- Houses the circuit board that reads a robot's six motor resolvers. It sits on the outside of a cast column.
- Datum: centre of a flat pad of 230 × 160 mm.
- The pad has M6 threads at (±96, ±30) and a cable hole of 48 at (78, 0).
- Seven leads enter through a rubber grommet that fits a 44 mm hole in a 6 mm wall, at (78, 0).
- Board: 140 × 104 × 1.6, centred at (−16, 0), earthed through its M3 screws. Its holes, from its own centre: (±65, ±47), (65, 15), (−65, −15) and (15, 47).
- Keep 8 mm free under the board and 35 mm above it for plugs and leads.
- A flat lid closes on a foam gasket 3 mm thick.
- IP65, knocks from people and tools, 10 to 55 °C.
- 1,500 a year.

At 1,500 a year I mill the box from solid 6061, which needs no die and leaves no seams to seal. It measures 220 × 150 × 56 mm with walls and floor of 6 mm. The floor thickness is what the grommet asks for, and the walls stand up to knocks.

Seven posts, 8 mm across and 10 high, are left standing in the pocket. They carry the board and earth it directly into the metal. Above the board 38 mm stay free.

A step 3 mm wide and 2 deep runs round the pocket's rim. The 3 mm gasket is squeezed there by a third, until the lid meets metal. At the corners the pocket steps inward, so the four M4 lid threads lie outside the gasket and can't leak. Inside corners of 6.5 mm radius let a 12 mm cutter reach the floor. The four mounting screws go through the floor, where the closed lid covers them. Their 6.6 mm holes open inside the gasket, so the floor is set on the pad with liquid sealant, like every joint face of this robot. It is spread over the whole pad, round the four threads and the cable hole, before the box is screwed on. Without it, water that creeps in behind the box could pass the screws, and IP65 would be missed. The sealant isn't drawn, but a comment in the program calls for it.

The part in build123d (millimetres):

```python
"""Resolver box."""

from collections import namedtuple
from build123d import *

Thread = namedtuple("Thread", "pitch head_d head_h socket clear")
METRIC = {3: Thread(0.5, 5.5, 3, 2.5, 3.4), 4: Thread(0.7, 7, 4, 3, 4.5), 5: Thread(0.8, 8.5, 5, 4, 5.5), 6: Thread(1, 10, 6, 5, 6.6),
          8: Thread(1.25, 13, 8, 6, 9), 10: Thread(1.5, 16, 10, 8, 11), 12: Thread(1.75, 18, 12, 10, 13.5),
          16: Thread(2, 24, 16, 14, 17.5), 20: Thread(2.5, 30, 20, 17, 22), 24: Thread(3, 36, 24, 19, 26)}
TAP_DRILL = {3: 2.5, 4: 3.3, 5: 4.2, 6: 5, 8: 6.8, 10: 8.5, 12: 10.2, 16: 14, 20: 17.5, 24: 21}
UP, DOWN = (Align.CENTER, Align.CENTER, Align.MIN), (Align.CENTER, Align.CENTER, Align.MAX)
Holes = namedtuple("Holes", "on points d depth kind seat pitch", defaults=("plain", None, None))


def pitch_of(holes):
    return holes.pitch or METRIC[holes.d].pitch


def tap_drill(holes):
    return holes.d - holes.pitch if holes.pitch else TAP_DRILL[holes.d]


def corners(x, y):
    return [(x, y), (-x, y), (-x, -y), (x, -y)]


def top(z, x=0, y=0):
    return Plane((x, y, z), (1, 0, 0), (0, 0, 1))


def far(y, x=0, z=0):
    """A face that looks toward +y; its points are (x, -z)."""
    return Plane((x, y, z), (1, 0, 0), (0, 1, 0))


BOX_AT = (110, 850)
BOX_Y = 240
BOX_SIZE = (220, 150, 56)
BOX_WALL = 6
COLUMN_BOX = Holes(far(BOX_Y, *BOX_AT), corners(96, 30), 6, 14, "tap")
BOX_MOUTH = (78, 0)
BOX_MOUTH_D = 44
BOARD_AT = -16
BOARD_LIFT = 10
BOARD_HOLES = [*corners(65, 47), (65, 15), (-65, -15), (15, 47)]
POST_D = 8
REBATE = 3
REBATE_DEEP = 2
BOX_FLOOR = Holes(top(BOX_WALL), COLUMN_BOX.points, METRIC[6].clear, BOX_WALL)  # they open inside the gasket, so the floor is set on the pad with liquid sealant, which isn't drawn
BOX_RIM = Holes(top(BOX_SIZE[2]), corners(BOX_SIZE[0] / 2 - 9, BOX_SIZE[1] / 2 - 9), 4, 10, "tap")
BOX_POSTS = Holes(top(BOX_WALL + BOARD_LIFT, BOARD_AT), BOARD_HOLES, 3, 8, "tap")


def shape(points):
    """A closed outline through (x, y), (x, y, corner radius) or (x, y, -chamfer)."""
    with BuildSketch() as sketch:
        turn = sum(a[0] * b[1] - a[1] * b[0] for a, b in zip(points, [*points[1:], points[0]]))
        Polygon(*(p[:2] for p in (points if turn > 0 else points[::-1])), align=None)
        for x, y, r in (p for p in points if len(p) > 2):
            (fillet if r > 0 else chamfer)(sketch.vertices().sort_by_distance((x, y, 0))[0], abs(r))
    return sketch.sketch


def oblong(wide, high, r, x=0, y=0):
    with BuildSketch() as sketch:
        with Locations((x, y)):
            RectangleRounded(wide, high, r)
    return sketch.sketch


def lay(sketch, on):
    return sketch.moved(on.location)


def spin(profile, on=Plane.XY, mode=Mode.ADD, start=0, arc=360):
    """Revolves a profile of (radius, height) about a face's normal."""
    across = on.x_dir.rotate(Axis((0, 0, 0), on.z_dir), start)
    revolve(lay(shape(profile), Plane(on.origin, across, across.cross(on.z_dir))), Axis(on.origin, on.z_dir), arc, mode=mode)


def prism(sketch, on, high, mode=Mode.ADD):
    extrude(lay(sketch, on), high, on.z_dir, mode=mode)


def rod(on, d, long, points=((0, 0),), mode=Mode.ADD):
    with Locations(on), Locations(*points):
        Cylinder(d / 2, long, align=UP, mode=mode)


def bore(on, d, deep, points=((0, 0),)):
    with Locations(on), Locations(*points):
        Cylinder(d / 2, deep, align=DOWN, mode=Mode.SUBTRACT)


def hole(holes):
    """One hole of a set, below z = 0."""
    r, end = holes.d / 2, holes.depth + (holes.kind in ("plain", "tap through"))
    mouth = [(holes.seat[0] / 2, 1), (holes.seat[0] / 2, -holes.seat[1]), (r, -holes.seat[1])] if holes.seat else [(r, 1)]
    under_tap = holes.depth + 2.5 * pitch_of(holes) if holes.kind == "tap" else 0
    floor = [(tap_drill(holes) / 2, -end), (tap_drill(holes) / 2, -under_tap), (0, -under_tap)] if under_tap else [(0, -end)]
    with BuildPart() as part:
        spin([(0, 1), *mouth, (r, -end), *floor])
    return part.part


def spots(on, points, lift=0):
    return [on.location * Pos(x, y, lift) for x, y in points]


def drill(*sets):
    add([at * cutter for holes, cutter in zip(sets, map(hole, sets)) for at in spots(holes.on, holes.points)], mode=Mode.SUBTRACT)


def box_pocket(grow=0):
    long, wide = BOX_SIZE[0] / 2 - BOX_WALL + grow, BOX_SIZE[1] / 2 - BOX_WALL + grow
    quarter = [(long, wide - 12, 6.5 + grow), (long - 12, wide - 12, 5 - grow), (long - 12, wide, 6.5 + grow)]
    half = [*quarter, *((-x, y, r) for x, y, r in reversed(quarter))]
    return shape([*half, *((x, -y, r) for x, y, r in reversed(half))])


with BuildPart() as part:
    prism(oblong(*BOX_SIZE[:2], 10), Plane.XY, BOX_SIZE[2])
    prism(box_pocket(), top(BOX_WALL), BOX_SIZE[2], Mode.SUBTRACT)
    prism(box_pocket(REBATE), top(BOX_SIZE[2] - REBATE_DEEP), REBATE_DEEP, Mode.SUBTRACT)
    rod(top(BOX_WALL, BOARD_AT), POST_D, BOARD_LIFT, BOARD_HOLES)
    bore(top(BOX_WALL), BOX_MOUTH_D, BOX_WALL, [BOX_MOUTH])
    drill(BOX_FLOOR, BOX_RIM, BOX_POSTS)

result = part.part
```
